- Upper tie of a two-blade folding propeller. It holds the tops of both pivot bolts.
- Datum: the shaft's axis, on this piece's underside.
- M8 cap screws at y ±48, heads 13 mm across, each clamping with 11.8 kN.
- Under each screw stands a sleeve, 11.95 mm outside, which takes this force.
- Round each sleeve a disc spring, 25 mm across, presses up with 330 N at its outer edge.
- Each blade pulls outward with 1.6 kN at 5,400 rpm; a lower plate shares this.
- The screws leave 4 mm for this piece under their heads.
- It spins in the open, in rain and dust.
- 1,800 a year.

This is a flat tie with holes, so it is cut by water jet from 4 mm plate and the two bolt holes are drilled to 8.2 mm. The fillet under an M8 head can reach 9.2 mm across, so on a sharp edge the head would ride up and not sit flat. Each hole therefore has a 0.6 mm chamfer on top. This opens it to 9.4 mm, which clears the fillet even if the screw stands 0.1 mm to one side. The heads then press about as hard as the sleeves below.

The highest stress is where the sleeves bear: 11.8 kN on the ring between 11.95 and 8.2 mm is 200 MPa, or a little more with the sleeve's edge broken. That calls for 7075-T6. A laser would leave fine cracks in this alloy's edges, from which a spinning part can tear; hence the water jet. The piece is then anodised, since bare 7075 corrodes in rain, above all against stainless steel screws and sleeves. The ends are 26 mm across, to back the full 25 mm of the disc springs.

Between them the waist is 18 mm wide, with two 25 x 7 mm slots to save spinning mass. Beside a slot 44 mm² remains. Even if this piece took the whole 1.6 kN, that would be 36 MPa. The waist runs into the ends with 8 mm radii. There is a 4.5 mm hole at the centre.

CAD program (build123d, mm):

```python
"""Propeller bridge."""

import math
from functools import cache
from build123d import *

PIVOT_R = 48
ROOT_D = 26
BRIDGE_T = 4
SLEEVE_BORE = 8.2
HEAD_CHAMFER = 0.6  # clears the fillet under an M8 head, up to 9.2 across
LOW, HIGH = (Align.CENTER, Align.CENTER, Align.MIN), (Align.CENTER, Align.CENTER, Align.MAX)


def drill(d, depth, *places, point=False):
    """Holes from each place down its -z; point: they end in the drill's cone."""
    with Locations(*places):
        Cylinder(d / 2, depth, align=HIGH, mode=Mode.SUBTRACT)
        if point:
            with Locations(Pos(0, 0, -depth) * Rot(180, 0, 0)):
                Cone(d / 2, 0, d / 2 / math.tan(math.radians(59)), align=LOW, mode=Mode.SUBTRACT)


def dog_bone(waist):
    with BuildSketch() as bone:
        Rectangle(waist, 2 * PIVOT_R)
        with Locations((0, PIVOT_R), (0, -PIVOT_R)):
            Circle(ROOT_D / 2)
        fillet(bone.vertices().filter_by(lambda v: abs(abs(v.X) - waist / 2) < 0.01), 8)
    return bone.sketch


@cache
def make_propeller_bridge():
    with BuildPart() as bridge:
        with BuildSketch():
            add(dog_bone(18))
            with Locations((0, 19), (0, -19)):
                SlotOverall(25, 7, rotation=90, mode=Mode.SUBTRACT)
            Circle(2.25, mode=Mode.SUBTRACT)
        extrude(amount=BRIDGE_T)
        drill(SLEEVE_BORE, BRIDGE_T, *((0, s * PIVOT_R, BRIDGE_T) for s in (1, -1)))
        with Locations(*((0, s * PIVOT_R, BRIDGE_T) for s in (1, -1))):
            Cone(SLEEVE_BORE / 2, SLEEVE_BORE / 2 + HEAD_CHAMFER, HEAD_CHAMFER, align=HIGH, mode=Mode.SUBTRACT)
    return bridge.part


result = make_propeller_bridge()
```
